Six upright rods form a cage round a stack of mouldings. At the bottom they are fixed; at the top this part holds them in place and forms the mouth of the cage.

Datum: the stack's axis, and the rods' top ends.
- Each rod has an outward flat, 16 mm high from its top, with an M3 thread 8 mm down.
- Four flats face sideways, 35.5 mm from the axis, at 25 mm to the front and rear of it. Two face front and rear, 46 mm from the axis, on the centre line.
- A loose nest, 68 x 89 mm with 11.5 mm corners, rises inside up to the mouth and must not catch. It is notched round the rods, with 0.5 mm of play each way.
- The next cage's axis is 98 mm to the side.
- Operators lift the cage here: 40 N. It is wiped often.
- Twenty a year.

The part must tie six flats together from outside and leave the inside smooth. A strip does that with the least material: 1.5 mm stainless, 16 mm high like the flats, laser-cut with its six 3.4 mm holes, formed round a block and welded shut. Milling it from solid would turn nearly all the metal into chips.

Inside it measures 71 x 92 mm, so it lies on all six flats and gives the nest 1.5 mm on every side, and still 1 mm when the nest lies against its rods. The corners have a 12 mm radius, close to the nest's own. The seam sits in the middle of a long side, 25 mm from the nearest screws, and is ground flush inside, where the nest passes.

Outside it is 74 mm wide, which leaves 24 mm to the next ring for fingers. Lifting puts only about 7 N on each screw. Stainless needs no coating that wiping would wear off.

Fingers lift 40 N on the strip's edges, and left as the laser cuts them, these could cut a hand or catch the cloth. So all four long edges are rounded by 0.3 mm while the strip is still flat, and its holes are deburred. Where the weld crosses these edges, it is dressed to the same rounding.

The model, in FreeCAD:

```python
"""Top ring. The origin lies on the stack's axis, at the ring's lower edge, 16 mm below the rods' top ends; z runs up, and y to the rear."""

import FreeCAD as App
import Part
from FreeCAD import Vector

ROD_D = 12
ROD_FLAT = 1
ROD_X, ROD_Y, ROD_END_Y = 30.5, 25, 41
CAGE = [((s * ROD_X, t * ROD_Y), Vector(s, 0, 0)) for s in (-1, 1) for t in (-1, 1)] + [((0, t * ROD_END_Y), Vector(0, t, 0)) for t in (-1, 1)]
RING_T, RING_H, RING_R, RING_SEAM, RING_EDGE = 1.5, 16, 12, 0.2, 0.3
RING_W, RING_L = 2 * (ROD_X + ROD_D / 2 - ROD_FLAT), 2 * (ROD_END_Y + ROD_D / 2 - ROD_FLAT)  # inside
CLEARANCE = {3: 3.4, 4: 4.5, 5: 5.5, 6: 6.6, 8: 9}


def rounded_block(width, length, height, radius):
    """A block centred on the z axis, with its upright edges rounded."""
    block = Part.makeBox(width, length, height, Vector(-width / 2, -length / 2, 0))
    upright = [e for e in block.Edges if abs(e.CenterOfMass.z - height / 2) < 0.01]
    return block.makeFillet(radius, upright)


def holes(shape, points, way, d, depth):
    """Holes that enter at points, on a face that looks along way."""
    return shape.cut([Part.makeCylinder(d / 2, depth, p, way * -1) for p in points])


part = rounded_block(RING_W + 2 * RING_T, RING_L + 2 * RING_T, RING_H, RING_R + RING_T)
part = part.cut(rounded_block(RING_W, RING_L, RING_H, RING_R))
# the welded seam, ground flush inside
part = part.cut(Part.makeBox(4 * RING_T, RING_SEAM, RING_H, Vector(RING_W / 2 - 2 * RING_T, -RING_SEAM / 2, 0)))

levels = [e for e in part.Edges if abs(e.CenterOfMass.z - RING_H / 2) > RING_H / 2 - 0.01]
part = part.makeFillet(RING_EDGE, [e for e in levels if e.Length > 2 * RING_T])  # the long edges, for the fingers; not the short ones at the seam

for (x, y), way in CAGE:
    part = holes(part, [Vector(x, y, RING_H / 2) + way * (ROD_D / 2 - ROD_FLAT + RING_T)], way, CLEARANCE[3], RING_T)

result = part
Part.show(result)
```
